Design the black frame round the touch display of a visitor terminal. Dimensions are from the middle of the terminal's front, y up.

- It drops into a rebate in the metal housing: 125.6 × 219.6 mm, 7.8 mm corner radius, 1.5 deep. The ledge there is 1.8 mm wide.
- The display's glass, 107.6 × 172.2 mm, is centred at y = -1.5 and comes flush with the housing's front.
- Foam tape on the display's metal frame, 1.5 + 1 mm behind the front, holds your part from behind. The tape is 116.6 × 182.2 mm outside and 108.2 × 172.8 mm inside, centred like the glass.
- A face camera looks out at (0, 97), from 0.2 mm behind the part. Its circuit board lies 10.5 mm behind the part, from x = -50 to 50 and y = 26 to 102.

Visitors press on it with up to 10 N, and it is wiped with disinfectant-free cleaner daily. The front should be one flush surface. 200 terminals a year.

The rebate sets the thickness: 1.5 mm, flush with housing and glass. Black acrylic sheet comes glossy and coloured right through, and a laser cuts it with clean edges and no tooling.

The outside is 124.9 × 218.9 mm with 7.5 mm corners. That leaves 0.35 mm all round in the rebate and still rests 1.45 mm on the ledge, which supports a pressing finger at the rim; the foam tape supports it near the glass.

The window is 109.6 × 174.2 mm, centred 1.5 mm low like the display, so 1 mm stays free round the glass. The side bars are then 7.65 mm wide, the narrowest places. The foam tape reaches 0.7 mm into the gap round the glass, where its bare sticky face would catch dirt at every wipe. Its opening must be cut to the window's 109.6 × 174.2 mm; the area that holds this part stays the same.

A 5 mm hole at (0, 97) lets the camera see out. The bar has no other opening, for nothing in the brief needs one: two slots of 12 × 2 mm beside the hole, at x = ±42, would break the flush front, and a wet cloth could press cleaner through them onto the circuit board 10.5 mm behind. The camera's hole breaks the front too, and cleaner can creep in through the 0.2 mm between part and camera: a 5 mm disc of clear 1.5 mm acrylic must be glued into it, flush with the front. The model below is the frame alone; it lacks the disc and the foam tape with its larger opening.

The part in OpenSCAD (millimetres):

```openscad
// Bezel. Its back is at z = 0; its front, level with the terminal's front, is at z = 1.5.

$fn = 96;

SCREEN = [128, 222, 20];
SCREEN_R = 9;
BEZEL_T = 1.5;
DISPLAY = [107.6, 172.2];
DISPLAY_DROP = 1.5;

// A rectangle with corner radius r.
module pad(length, width, r) {
    offset(r = r)
        square([length - 2 * r, width - 2 * r], center = true);
}

FACE_CAMERA = [0, 97];

linear_extrude(BEZEL_T)
    difference() {
        pad(SCREEN[0] - 3.1, SCREEN[1] - 3.1, SCREEN_R - 1.5);
        translate([0, -DISPLAY_DROP])
            pad(DISPLAY[0] + 2, DISPLAY[1] + 2, 1);
        translate(FACE_CAMERA)
            circle(d = 5);
    }
```
